Forty times a year we need a lid for the battery hatch in a robot's flat aluminium deck, an opening of 470 × 336 mm with 12 mm corners. Counted from the hatch's centre, M6 threads wait at (±247, ±180), (±82.3, ±180) and (±247, ±60) mm. The lid rests on 1.6 mm washers at the screws and presses a soft foam ring, 24 mm wide and 2.4 mm thick, which pushes back with about 0.05 N/mm². Other fittings stand on the deck from 263 mm behind and 268 mm ahead of the centre, and the deck is 390 mm wide. The lid gets rained on and hosed, and one person lifts it off for service.

A flat plate will do if it stays straight enough between screws to keep the foam pressed. The longest gap is 165 mm, where the foam pushes with 1.2 N/mm. Taking a 48 mm strip of 4 mm aluminium that runs on over three such gaps and can tilt at the corner screws, the edge bows most in the outer gaps, by 0.0069 × 1.2 × 165⁴ / (70,000 × 256) = 0.34 mm. The washers let the foam be squeezed by 2.4 − 1.6 = 0.8 mm, so 0.46 mm of squeeze is left at the worst place and the foam stays pressed.

So the lid is 4 mm 5052-H32, a weldable sheet that doesn't rust and weighs about 2 kg here. It measures 518 × 384 mm, which covers the whole foam ring and stops 4 mm short of the nearest fitting.

The twelve holes are 6.6 mm for M6 screws. There are no threads or close fits, so it is painted all over without masking. Outline and holes come from one laser cut, with no folds.

The part in OpenSCAD (millimetres):

```openscad
// Main cover.
//
// X points forward and Z up. The hatch's centre lies at x = -85, y = 0, and the lid's underside at z = 0.

$fn = 96;

CLEAR_6 = 6.6;
MAIN_HATCH = [-320, 150];
HATCH_HALF = 168;
COVER_LAP = 24;
MAIN_COVER_T = 4;
eps = 0.01;

function grid(xs, ys) = [for (x = xs, y = ys) [x, y]];

module oblong(x0, x1, y0, y1, radius) {
    translate([x0 + radius, y0 + radius])
        offset(r = radius)
            square([x1 - x0 - 2 * radius, y1 - y0 - 2 * radius]);
}

module through(diameter, places, depth) {
    for (place = places)
        translate([place[0], place[1], -eps])
            cylinder(d = diameter, h = depth + 2 * eps);
}

function hatch_screws(hatch, count) =
    let (
        first = hatch[0] - COVER_LAP / 2,
        last = hatch[1] + COVER_LAP / 2,
        edge = HATCH_HALF + COVER_LAP / 2
    )
    concat(
        grid([for (k = [0 : count - 1]) first + (last - first) * k / (count - 1)], [-edge, edge]),
        grid([first, last], [-edge / 3, edge / 3])
    );

MAIN_SCREWS = hatch_screws(MAIN_HATCH, 4);

module hatch_outline(hatch, lap = 0) {
    oblong(hatch[0] - lap, hatch[1] + lap, -HATCH_HALF - lap, HATCH_HALF + lap, 12);
}

module cover() {
    difference() {
        linear_extrude(height = MAIN_COVER_T)
            hatch_outline(MAIN_HATCH, COVER_LAP);
        through(CLEAR_6, MAIN_SCREWS, MAIN_COVER_T);
    }
}

cover();
```
